This nut closes the cable grip at the back of an industrial plug. It is turned by hand, often in gloves, and should not work loose in use.

Distances run from the plug's mouth toward the cable. The plug body carries a 42 x 2 mm male thread from 100.3 to 113. Inside it, a fixed tube, 16.4 mm inside and 19.8 outside, ends at 120 and can serve as a stop. A collet that cannot turn has six fingers between 113.3 and 126, separated by 1.4 mm slits. With the grip fully closed, their outside must be held to a cone that is 10.8 mm across at 126 and widens toward the mouth by 14° a side. The 8.8 mm cable passes through.

An 80 N pull on the cable draws the collet into the nut. Quantity: 20,000 a year.

The cable's pull draws the fingers into the nut's cone, and they wedge it outward, so the nut should be stiff: PA6-GF30, injection moulded. A core with a threaded sleeve unscrews from the 42 x 2 thread. A room as wide as the thread would trap it, since the thread's crests leave only 39.8 mm of the 42. So from 115 mm on, just behind the thread, the room is at most 39.6 mm across. It still clears the plug body's thread, which ends 2 mm before it.

The nut runs from 100 to 129 mm, with 12 mm of thread in engagement and 2.4 to 3 mm of wall over it. Its inner cone matches the closed collet. At 120 mm an inner boss lands on the fixed tube, so every nut stops at the same squeeze, however hard it is tightened.

Six ridges along the cone, 0.35 mm high and 1.2 mm wide at the base, click into the collet's slits and keep the nut set.

For gloved fingers, two raised grips with grooves bring the 48 mm body to 50.6 mm, and twelve 3 mm flutes run along the tapered end. Two slides form the sunk arrows on the grips.

The model, in FreeCAD:

```python
"""Gland nut. It is tightened until its boss stands on the end of the plug body's fixed tube."""

import math

import FreeCAD as App
import Part
from FreeCAD import Vector

DRAFT = 1
NUT_Z, NUT_BAND_Z, NUT_END_Z, NUT_D, NUT_RIB_D = 100, 110, 129, 48, 50.6
NUT_GRIP_ANGLE, NUT_GRIP_GAP, NUT_GROOVE_D, FLUTE_W, FLUTE_COUNT = 13, 17, 4.4, 3, 12
ARROW_L, ARROW_W, MARK_D, MARK_DEPTH, MARK_COUNT = 17, 4.5, 1.8, 0.15, 12
NUT_THREAD = 42
COLLAR_END_Z = 113
SEAT_D = 16
SEAT_END_Z = 120
GLAND_WALL = 3
COLLET_END_Z = NUT_END_Z - GLAND_WALL
FINGER_COUNT = 6
CONE_D, CONE_ANGLE, DETENT, DETENT_W = 10.8, 14, 0.35, 1.2

ORIGIN, AXIS = Vector(0, 0, 0), Vector(0, 0, 1)


def polygon(*points):
    """A flat face with these corners."""
    return Part.Face(Part.makePolygon([Vector(*p) for p in points + points[:1]]))


def around(shape, count, start=0):
    """Copies of a shape, evenly spaced about z."""
    return [shape.rotated(ORIGIN, AXIS, start + i * 360 / count) for i in range(count)]


def rounded(corners):
    """A polygon; a third number rounds that corner."""
    points = [Vector(c[0], 0, c[1]) for c in corners]
    bends = []
    for i, corner in enumerate(corners):
        p = points[i]
        if len(corner) == 3:
            radius = corner[2]
            a = (points[i - 1] - p).normalize()
            b = (points[(i + 1) % len(points)] - p).normalize()
            half = a.getAngle(b) / 2
            reach = radius / math.tan(half)
            middle = p + (a + b).normalize() * (radius / math.sin(half) - radius)
            bends.append((p + a * reach, middle, p + b * reach))
        else:
            bends.append((p,))
    edges = []
    for i, bend in enumerate(bends):
        edges.append(Part.LineSegment(bends[i - 1][-1], bend[0]).toShape())
        if len(bend) == 3:
            edges.append(Part.Arc(*bend).toShape())
    return Part.Face(Part.Wire(edges))


def post(d, z0, z1, draft=0.5):
    """A boss or cored hole, d across at z0 and narrowing toward z1."""
    length = abs(z1 - z0)
    return Part.makeCone(d / 2, d / 2 - length * math.tan(math.radians(draft)), length,
                         Vector(0, 0, z0), Vector(0, 0, z1 - z0))


def turned(*corners):
    """A round body about z from corners (radius, z)."""
    return rounded(corners).revolve(ORIGIN, AXIS, 360)


def nut_grips():
    """Two raised finger grips, each with three grooves and a sunk double arrow."""
    z = (NUT_Z + NUT_BAND_Z) / 2
    wide = ARROW_W / 2
    tip = wide - ARROW_L / math.tan(math.radians(84))
    arrow = polygon((-NUT_D, -ARROW_L, z - tip), (-NUT_D, 0, z - wide), (-NUT_D, ARROW_L, z - tip),
                    (-NUT_D, ARROW_L, z + tip), (-NUT_D, 0, z + wide), (-NUT_D, -ARROW_L, z + tip))
    arrow = arrow.extrude(Vector(2 * NUT_D, 0, 0))
    grips = post(NUT_RIB_D, NUT_Z, NUT_BAND_Z, DRAFT).cut(arrow)
    grips = grips.fuse(post(NUT_RIB_D - 2 * MARK_DEPTH, NUT_Z, NUT_BAND_Z, DRAFT)).removeSplitter()
    grips = grips.cut(post(NUT_D - 1, NUT_Z, NUT_BAND_Z))

    top = NUT_GRIP_GAP / 2
    bottom = top - (NUT_BAND_Z - NUT_Z) * math.tan(math.radians(DRAFT))
    gap = polygon((-bottom, -NUT_D, NUT_Z), (bottom, -NUT_D, NUT_Z),
                  (top, -NUT_D, NUT_BAND_Z), (-top, -NUT_D, NUT_BAND_Z))
    grips = grips.cut(gap.extrude(Vector(0, 2 * NUT_D, 0)))

    # on the -x side the seam of the cone faces outward, clear of the groove
    groove = post(NUT_GROOVE_D, NUT_BAND_Z, NUT_Z, DRAFT).translated(Vector(-(NUT_D + NUT_GROOVE_D) / 2, 0, 0))
    return grips.cut(around(groove, 6))


def cone(z):
    """A corner (radius, z) on the cone in which the nut closes the collet."""
    return CONE_D / 2 + (COLLET_END_Z - z) * math.tan(math.radians(CONE_ANGLE)), z


outer, bore, boss = NUT_D / 2, NUT_THREAD / 2, SEAT_D / 2 + 1.6
nut = turned((bore + 0.5, NUT_Z), (outer, NUT_Z), (outer - 0.2, NUT_BAND_Z), (outer - 0.9, 116, 20),
             (outer - 3.5, NUT_END_Z, 2), (CONE_D / 2 + 0.6, NUT_END_Z), cone(COLLET_END_Z + 1), cone(SEAT_END_Z),
             (boss - 0.1, SEAT_END_Z), (boss, COLLET_END_Z), (bore - 2.4, COLLET_END_Z, 1),
             (bore - 1.2, COLLAR_END_Z + 2),  # narrower than the thread's crests, so that the core unscrews
             (bore, COLLAR_END_Z + 2), (bore, NUT_Z + 1))
nut = nut.rotated(ORIGIN, AXIS, 30)  # puts the seam under a grip, a ridge and a flute

# ridges click into the collet's slits, so that the nut stays set
start, end = (Vector(r, 0, z) for r, z in (cone(SEAT_END_Z), cone(COLLET_END_Z + 1)))
detent = polygon((-DETENT, 0, 0), (0, -DETENT_W / 2, 0), (DETENT, 0, 0), (0, DETENT_W / 2, 0))
detent = detent.translated(start).extrude(end - start)
nut = nut.multiFuse(around(detent, FINGER_COUNT, 90)).removeSplitter()
nut = nut.fuse(nut_grips().rotated(ORIGIN, AXIS, NUT_GRIP_ANGLE)).removeSplitter()

# ejector seats
seat = Part.makeCylinder(MARK_D / 2, 2 * MARK_DEPTH, Vector((outer + bore + 0.5) / 2, 0, NUT_Z - MARK_DEPTH))
nut = nut.cut(around(seat, MARK_COUNT))

# flutes
y = -FLUTE_W / 2
flute = polygon((outer, y, NUT_BAND_Z + 3), (outer, y, NUT_END_Z), (outer - 4.1, y, NUT_END_Z), (outer - 1.9, y, 119))
flute = flute.extrude(Vector(0, FLUTE_W, 0))
nut = nut.cut(around(flute, FLUTE_COUNT))

result = nut
Part.show(result)
```
